Middle section of a 20x40 mm servo body, from z=3 (cover) to z=24.2 (gear cover, 17.7 wide inside, sealed by 0.6 cord). Datum: body centre, z from base, lead toward +y. Everything sits on x=0.

Motor 17x17 at y=-10.1: face z=20.2, nose 5x1, M1.6 holes at x=±6, 1.5 key hole at y=-16.1, pinion Ø3.8 reaching z=23.8. Pin bushes 3.2x1.4 at y=-1.1 (face z=22.1) and y=-10.1 (face z=26.4, inside a gear bored 7.8). A Ø15.4 wheel turns at y=-1.1, z=22.5 to 23.7.

At y=9.5: bearing 4x10x3, top z=22.1, 210 N; under it a potentiometer 10 wide, boss 7.95 with a 1.4 key out to radius 4.7 at +y, face z=17.75, ears z=13.25, screws x=±6.9; above it a 2 mm stop pin at radius 5.7, from z=22.4 up to its gear at z=25.9, stopped ±95° from +y, 240 N.

Case screws 2 mm at (±7.3, ±17.3). Board top z=3. Lead grommet 6.4x3.2 at +y. Oily, dusty. 20,000 yearly.

One piece has to hold motor, sensor, bearing and gear pins in line, so I mould it in PA6-GF30 with a deck 1.2 mm thick across it. The motor with its pinion and the electronics enter from below, the other gears from above, and the mould opens the same way.

The bearing seat is 9.95 mm, 0.05 tight, with a 1.2 mm floor. The 8.0 hole in that floor centres the potentiometer on the shaft. A rib to the end wall and the posts for the potentiometer's screws tie this housing to the walls, because it takes 210 N sideways.

A hood of 3.6 mm radius covers the motor pinion and carries the second bush. It stays 0.3 mm inside the turning gear and opens as a window where pinion meets wheel. A peg enters the motor's key hole and fixes its polarity.

The stop blocks are joined to the side walls and cradle the pin, so 240 N doesn't bend a free post. The upper seam has a lip 0.8 mm high and a groove 0.45 deep, which squeezes the cord by a quarter.

The part in build123d (millimetres):

```python
"""Middle case."""

from collections import namedtuple
from math import radians, tan
from build123d import *

WIDTH = 20.0
LENGTH = 40.0
CORNER_R, WALL = 1.5, 1.2
DRAFT = 1.0
DEEP_DRAFT = 0.5
LOWER_SEAM, UPPER_SEAM = 3.0, 24.2
EDGE_R, ROOT_R, SEAM_BREAK = 0.3, 0.5, 0.15
LEAD_IN = 0.3
SCREW_X, SCREW_Y = 7.3, 17.3
SCREW_HOLE_D = 2.1
CORNER_BOSS_R = 2.0
CHANNEL_BOSS_R = 2.35
CHANNEL_W = 1.7
LIP_INSET = 1.2
LIP_T = 0.85
LIP_H = 0.8
GROOVE_W = 0.75
GROOVE_DEPTH = 0.45
DECK_Z = 22.1
LEDGE_Y, LEDGE_X, PARTITION_AT = 11.9, 6.7, 5.8
INSIDE_R = WALL / 2  # where partition, ledges, posts and corner blocks meet the middle case's walls
COVER_KEY_W = 2.2  # gaps in the cover's lip take the ledges, so it fits one way only
BACKLASH, TIP_ROOM = 0.01, 0.3  # taken off each tooth, and left between gear 1 and the hood and stop blocks
FAST_BACKLASH = 0.05  # taken off the two fast wheels, whose play hardly reaches the output
OUTPUT_BACKLASH = 0.02
Gear = namedtuple("Gear", "module teeth shift backlash", defaults=[BACKLASH])
MOTOR_PINION, WHEEL_1 = Gear(0.3, 10, 0.4), Gear(0.3, 50, -0.4, FAST_BACKLASH)
PINION_3, OUTPUT_WHEEL = Gear(0.4, 13, 0.35), Gear(0.4, 40, -0.35, OUTPUT_BACKLASH)
OUTPUT_Y = 9.5
MIDDLE_Y = OUTPUT_Y - PINION_3.module * (PINION_3.teeth + OUTPUT_WHEEL.teeth) / 2
MOTOR_Y = MIDDLE_Y - MOTOR_PINION.module * (MOTOR_PINION.teeth + WHEEL_1.teeth) / 2
BUSH_D = 3.2
BUSH_L = 1.4
BUSH_BOSS_R = 2.45
HOOD_R, HOOD_ROOF_Z, HOOD_TOP_Z = 3.6, 24.2, 26.4
EDGE = 0.15  # lead-in of the bush holes and of the motor's peg
Bearing = namedtuple("Bearing", "bore outside width race")
LOWER_BEARING = Bearing(4, 10, 3, 7.0)
SEAT_PRESS = 0.05
LOWER_SEAT_D = LOWER_BEARING.outside - SEAT_PRESS
STOP_R = 5.7
STOP_PIN_D = 2.0
TRAVEL, STOP_OUTSIDE, STOP_L, STOP_Z = 95, 8.5, 4.5, 25.5
LOWER_BEARING_Z = DECK_Z - LOWER_BEARING.width
MOTOR_D = 17.0
MOTOR_Z = 20.2
MOTOR_NOSE_D = 5.0
NOSE_SEAT_R = MOTOR_NOSE_D / 2 + 0.025
MOTOR_PLAY = 0.1
MOTOR_KEY_Y = -6.0
MOTOR_PEG_D = 1.3
MOTOR_PEG_L = 0.8
MOTOR_SCREW_X = 6.0
MOTOR_SCREW_D = 1.6
MOTOR_SEAT_W = 3.6
POT_W = 10.0
POT_H = 4.5
POT_ROOM = 0.15
POT_SCREW_X = 6.9
POT_PILOT_D = 1.4
POT_EAR_W = 3.2
POT_PILOT_BORE_D = 8.0
POT_KEY_W, POT_KEY_R, POT_KEY_PLAY = 1.4, 4.7, 0.05
HOUSING_Z = LOWER_BEARING_Z - WALL
POT_Z = HOUSING_Z - POT_ROOM
GROMMET_W = 6.4
GROMMET_H = 3.2
UP = (Align.CENTER, Align.CENTER, Align.MIN)
DOWN = (Align.CENTER, Align.CENTER, Align.MAX)


def level(z):
    return Plane.XY.offset(z)


def lean(height, angle):
    """How far a drafted wall moves over that height."""
    return height * tan(radians(angle))


def drafted(sketch, height, angle):
    """A level sketch drawn up, or down if the height is negative, with all its walls leaning in by the angle."""
    way = Vector(0, 0, 1 if height > 0 else -1)
    walls = []
    for face in sketch.faces():
        block = Solid.extrude(face, way * abs(height))
        sides = block.faces().filter_by(lambda side: abs(side.normal_at().Z) < 0.01)
        walls.append(block.draft(sides, Plane(face.center(), z_dir=way), angle))
    return walls


def tip_d(gear):
    return gear.module * (gear.teeth + 2 + 2 * gear.shift)


def screw_places():
    return GridLocations(2 * SCREW_X, 2 * SCREW_Y, 2, 2)


def case_plan(z, inset=0.0, boss_r=None):
    """The case's outline, set in by inset; with boss_r, less the four corner bosses."""
    with BuildSketch(level(z)) as plan:
        RectangleRounded(WIDTH - 2 * inset, LENGTH - 2 * inset, max(CORNER_R - inset, 0.3))
        if boss_r:
            with GridLocations(2 * (SCREW_X + WALL), 2 * (SCREW_Y + WALL), 2, 2):
                RectangleRounded(2 * (boss_r + WALL), 2 * (boss_r + WALL), boss_r, mode=Mode.SUBTRACT)
    return plan.sketch


def ring_plan(z, outward=0.0):
    """The inner wall of a seal groove, or a line so far outside it; its corners run round the screws."""
    radius = WIDTH / 2 - LIP_INSET - SCREW_X + outward
    with BuildSketch(level(z)) as plan:
        RectangleRounded(2 * (SCREW_X + radius), 2 * (SCREW_Y + radius), radius)
    return plan.sketch


def key_plan(z):
    """The strip across the case in which the ledges key the cover."""
    with BuildSketch(level(z)) as plan:
        with Locations((0, LEDGE_Y)):
            Rectangle(WIDTH, COVER_KEY_W)
    return plan.sketch


def lip(z, boss_r, on_cover=False):
    """The locating lip: straight lengths inside the walls, between the corner bosses, each with a lead-in. The cover's leaves out the lead's end and the keys."""
    with BuildSketch(level(z)) as plan:
        with GridLocations(WIDTH - 2 * LIP_INSET - LIP_T, 0, 2, 1):
            Rectangle(LIP_T, 2 * (SCREW_Y - boss_r - 0.2))
        with Locations(*[(0, way * (LENGTH / 2 - LIP_INSET - LIP_T / 2)) for way in ((-1,) if on_cover else (-1, 1))]):
            Rectangle(2 * (SCREW_X - boss_r - 0.2), LIP_T)
        if on_cover:
            add(key_plan(0), mode=Mode.SUBTRACT)
    with BuildPart() as lengths:
        add(drafted(plan.sketch, LIP_H, DRAFT))
        crown = lengths.edges().group_by(Axis.Z)[-1]
        chamfer(crown.filter_by(lambda e: min(WIDTH / 2 - abs(e.center().X), LENGTH / 2 - abs(e.center().Y)) < LIP_INSET + 0.1), LEAD_IN)
    return lengths.part


def grommet_notch(y, grown=0.0):
    """The notch in the end wall, open toward the lower seam."""
    with BuildSketch(Plane.XZ.offset(-y)) as notch:
        with Locations((0, LOWER_SEAM - grown)):
            Trapezoid(GROMMET_W + 2 * grown, GROMMET_H + 2 * grown, 85, align=(Align.CENTER, Align.MIN))
        fillet(notch.vertices().group_by(Axis.Y)[-1], 0.8 + grown)
    return notch.sketch


def hood_bore():
    """The room for the motor's pinion under the hood; toward gear 1 it breaks out as a window."""
    with BuildPart() as bore:
        with Locations((0, MOTOR_Y, DECK_Z)):
            Cone(NOSE_SEAT_R, NOSE_SEAT_R - 0.04, HOOD_ROOF_Z - DECK_Z, align=UP)
    return bore.part


def motor_room():
    """The middle case's hollow under the deck, for motor and electronics: it leaves the partition, board ledges, corner blocks and potentiometer posts standing."""
    deck_under, pocket_r = DECK_Z - WALL, MOTOR_D / 2 + MOTOR_PLAY
    wall_x, end_y = wall_y(deck_under) - WALL - (LENGTH - WIDTH) / 2, wall_y(deck_under) - WALL
    with BuildSketch(level(deck_under)) as plan:
        Rectangle(2 * wall_x, 2 * end_y)
        with BuildSketch(mode=Mode.SUBTRACT):
            with Locations((0, MOTOR_Y)):
                Circle(pocket_r + WALL)
            split(bisect_by=Plane.XZ.offset(-MOTOR_Y - PARTITION_AT), keep=Keep.BOTTOM)
            with Locations((0, MOTOR_Y + PARTITION_AT)):
                Rectangle(WIDTH, WALL, align=(Align.CENTER, Align.MIN))
            with Locations((0, LEDGE_Y)), GridLocations(LEDGE_X + WIDTH / 2, 0, 2, 1):
                RectangleRounded(WIDTH / 2 - LEDGE_X, WALL, EDGE_R)
            with screw_places():
                Circle(CHANNEL_BOSS_R)
            with GridLocations(2 * SCREW_X + CHANNEL_BOSS_R, 2 * SCREW_Y + CHANNEL_BOSS_R, 2, 2):
                Rectangle(CHANNEL_BOSS_R, CHANNEL_BOSS_R)
        fillet(plan.vertices().filter_by(lambda v: abs(v.X) > wall_x - 0.01 or abs(v.Y) > end_y - 0.01), INSIDE_R)
        with Locations((0, MOTOR_Y)):
            Circle(pocket_r)
        fillet(plan.vertices().filter_by(lambda v: abs(v.X) < SCREW_X and MOTOR_Y + PARTITION_AT + WALL / 2 < v.Y < MIDDLE_Y), INSIDE_R)
        fillet(plan.vertices().filter_by(lambda v: abs(Vector(v.X, v.Y - MOTOR_Y).length - pocket_r) < 0.01), INSIDE_R)
    post_x, post_front = POT_W / 2 + POT_ROOM, OUTPUT_Y - POT_EAR_W / 2 - 0.2
    with BuildSketch(level(deck_under)) as posts:
        with Locations((0, post_front)), GridLocations(post_x + WIDTH / 2, 0, 2, 1):
            RectangleRounded(WIDTH / 2 - post_x, LEDGE_Y - post_front, ROOT_R, align=(Align.CENTER, Align.MIN))
    with BuildPart() as room:
        add(drafted(plan.sketch, LOWER_SEAM - deck_under, -DEEP_DRAFT))
        add(drafted(posts.sketch, POT_Z - POT_H - deck_under, DEEP_DRAFT), mode=Mode.SUBTRACT)
        fillet(room.edges().filter_by(lambda e: abs(e.center().X) > wall_x and abs(e.center().Y - post_front) < 0.1), INSIDE_R)
        fillet(room.edges().group_by(Axis.Z)[-1], ROOT_R)
    return room.part


def wall_y(z):
    """Half the middle case's length at that height."""
    return LENGTH / 2 + lean((LOWER_SEAM + UPPER_SEAM) / 2 - z, DEEP_DRAFT)


height, deck_under = UPPER_SEAM - LOWER_SEAM, DECK_Z - WALL
swell = lean(height / 2, DEEP_DRAFT)
depth = deck_under - LOWER_SEAM
with BuildPart() as case:
    extrude(case_plan(LOWER_SEAM, -swell), height, taper=DEEP_DRAFT)
    chamfer(case.edges().group_by(Axis.Z)[0], SEAM_BREAK)
    add(motor_room(), mode=Mode.SUBTRACT)
    # Screw channels, open to the room
    with BuildSketch(level(deck_under), mode=Mode.PRIVATE) as channels:
        with Locations(Location((SCREW_X, SCREW_Y), 225)):
            Circle(SCREW_HOLE_D / 2 + 0.05)
            Rectangle(2 * CORNER_BOSS_R, CHANNEL_W, align=(Align.MIN, Align.CENTER))
        mirror(about=Plane.YZ)
        mirror(about=Plane.XZ)
    add(drafted(channels.sketch, -depth, -DEEP_DRAFT), mode=Mode.SUBTRACT)
    # Room for the cover's lip through the partition, and the grommet's notch
    with BuildSketch(level(LOWER_SEAM), mode=Mode.PRIVATE) as lip_room:
        with Locations((0, MOTOR_Y + PARTITION_AT + WALL / 2)):
            Rectangle(WIDTH + 2 * (swell - WALL), WALL + 4 * INSIDE_R)
        Rectangle(WIDTH - 2 * (LIP_INSET + LIP_T + 0.1), LENGTH, mode=Mode.SUBTRACT)
    add(drafted(lip_room.sketch, LIP_H + 0.1, DEEP_DRAFT), mode=Mode.SUBTRACT)
    extrude(grommet_notch(LENGTH / 2 + 1), 1 + WALL + 0.3, mode=Mode.SUBTRACT)
    # Under the deck: motor seat with its peg, and bush boss
    with BuildSketch(level(deck_under), mode=Mode.PRIVATE) as seat:
        with Locations((0, MOTOR_Y)):
            SlotCenterToCenter(2 * MOTOR_SCREW_X, MOTOR_SEAT_W)
            Circle(HOOD_R)
            SlotCenterPoint((0, MOTOR_KEY_Y / 2), (0, MOTOR_KEY_Y), MOTOR_PEG_D + WALL)
        with Locations((0, MIDDLE_Y)):
            Circle(BUSH_BOSS_R)
    add(drafted(seat.sketch, MOTOR_Z - deck_under, DRAFT))
    with Locations((0, MOTOR_Y + MOTOR_KEY_Y, MOTOR_Z)):
        Cone(MOTOR_PEG_D / 2 - EDGE, MOTOR_PEG_D / 2, MOTOR_PEG_L, align=DOWN)
    # The lower bearing's housing, with one rib to the end wall and the partition, and two slanting ribs that stiffen the deck and end short of the partition
    with BuildSketch(level(deck_under), mode=Mode.PRIVATE) as braces:
        with Locations((0, OUTPUT_Y)):
            Circle(LOWER_BEARING.outside / 2 + WALL)
            Rectangle(WALL, LENGTH - WALL - 2 * OUTPUT_Y + 0.4)
            for turn in (-30, 30):
                Rectangle(WALL, WIDTH, rotation=turn, align=(Align.CENTER, Align.MAX))
        with Locations((0, MIDDLE_Y)):
            Rectangle(WIDTH, LENGTH, align=(Align.CENTER, Align.MIN), mode=Mode.INTERSECT)
    add(drafted(braces.sketch, HOUSING_Z - deck_under, DRAFT))
    # Lip, gear well and seal groove
    add(lip(UPPER_SEAM, CORNER_BOSS_R))
    add(drafted(case_plan(UPPER_SEAM, LIP_INSET + LIP_T, CORNER_BOSS_R), DECK_Z - UPPER_SEAM, DRAFT), mode=Mode.SUBTRACT)
    extrude(ring_plan(UPPER_SEAM, GROOVE_W) - ring_plan(UPPER_SEAM), -GROOVE_DEPTH, mode=Mode.SUBTRACT)
    # Stop blocks that cradle the pin, joined to the well's walls and clear of gear 1 and the bearing
    with BuildSketch(level(DECK_Z), mode=Mode.PRIVATE) as stops:
        with Locations(Location((0, OUTPUT_Y), 90 - TRAVEL)):
            with Locations((STOP_OUTSIDE, -0.3)):
                Rectangle(STOP_OUTSIDE - LOWER_BEARING.outside / 2, STOP_L, align=(Align.MAX, Align.MAX))
            Circle(LOWER_BEARING.outside / 2 + LEAD_IN, mode=Mode.SUBTRACT)
            with Locations((STOP_R, 0)):
                Circle(STOP_PIN_D / 2, mode=Mode.SUBTRACT)
        with Locations((0, MIDDLE_Y)):
            Circle(tip_d(WHEEL_1) / 2 + TIP_ROOM, mode=Mode.SUBTRACT)
        mirror(about=Plane.YZ)
    add(drafted(stops.sketch, STOP_Z - DECK_Z, DEEP_DRAFT))
    # Hood over the motor's pinion, clear of gear 1
    with BuildPart():
        with Locations((0, MOTOR_Y, DECK_Z)):
            Cone(HOOD_R, HOOD_R - 0.05, HOOD_ROOF_Z + 0.9 - DECK_Z, align=UP)
        with Locations((0, MIDDLE_Y, DECK_Z)):
            Cone(tip_d(WHEEL_1) / 2 + TIP_ROOM, tip_d(WHEEL_1) / 2 + TIP_ROOM + 0.05, HOOD_TOP_Z - DECK_Z, align=UP, mode=Mode.SUBTRACT)
    with Locations((0, MOTOR_Y, HOOD_ROOF_Z)):
        Cone(BUSH_BOSS_R, BUSH_BOSS_R - 0.04, HOOD_TOP_Z - HOOD_ROOF_Z, align=UP)
    # Seat of the lower bearing; the hole in its floor centres and keys the potentiometer
    with Locations((0, OUTPUT_Y, DECK_Z)):
        Cylinder(LOWER_SEAT_D / 2, LOWER_BEARING.width, align=DOWN, mode=Mode.SUBTRACT)
        Cone(LOWER_SEAT_D / 2, LOWER_SEAT_D / 2 + LEAD_IN, LEAD_IN, align=DOWN, mode=Mode.SUBTRACT)
    with Locations((0, OUTPUT_Y, HOUSING_Z)):
        Cylinder(POT_PILOT_BORE_D / 2, WALL, align=UP, mode=Mode.SUBTRACT)
        Cone(POT_PILOT_BORE_D / 2 + LEAD_IN, POT_PILOT_BORE_D / 2, LEAD_IN, align=UP, mode=Mode.SUBTRACT)
        Box(POT_KEY_W + 2 * POT_KEY_PLAY, POT_KEY_R + POT_KEY_PLAY, WALL, align=(Align.CENTER, Align.MIN, Align.MIN), mode=Mode.SUBTRACT)
    # Holes
    with Locations((0, MOTOR_Y, MOTOR_Z)):
        Cylinder(NOSE_SEAT_R, DECK_Z - MOTOR_Z, align=UP, mode=Mode.SUBTRACT)
        Cone(NOSE_SEAT_R + LEAD_IN, NOSE_SEAT_R, LEAD_IN, align=UP, mode=Mode.SUBTRACT)
        with GridLocations(2 * MOTOR_SCREW_X, 0, 2, 1):
            Cylinder(MOTOR_SCREW_D / 2 + 0.1, DECK_Z - MOTOR_Z, align=UP, mode=Mode.SUBTRACT)
    add(hood_bore(), mode=Mode.SUBTRACT)
    with Locations((0, MIDDLE_Y, DECK_Z), (0, MOTOR_Y, HOOD_TOP_Z)):
        Cylinder(BUSH_D / 2, BUSH_L, align=DOWN, mode=Mode.SUBTRACT)
        Cone(BUSH_D / 2, BUSH_D / 2 + EDGE, EDGE, align=DOWN, mode=Mode.SUBTRACT)
    with Locations((0, OUTPUT_Y, POT_Z - POT_H)), GridLocations(2 * POT_SCREW_X, 0, 2, 1):
        Cylinder(POT_PILOT_D / 2, deck_under - POT_Z + POT_H, align=UP, mode=Mode.SUBTRACT)
    with Locations((0, 0, deck_under)), screw_places():
        Cylinder(SCREW_HOLE_D / 2, UPPER_SEAM - deck_under, align=UP, mode=Mode.SUBTRACT)

result = case.part
```
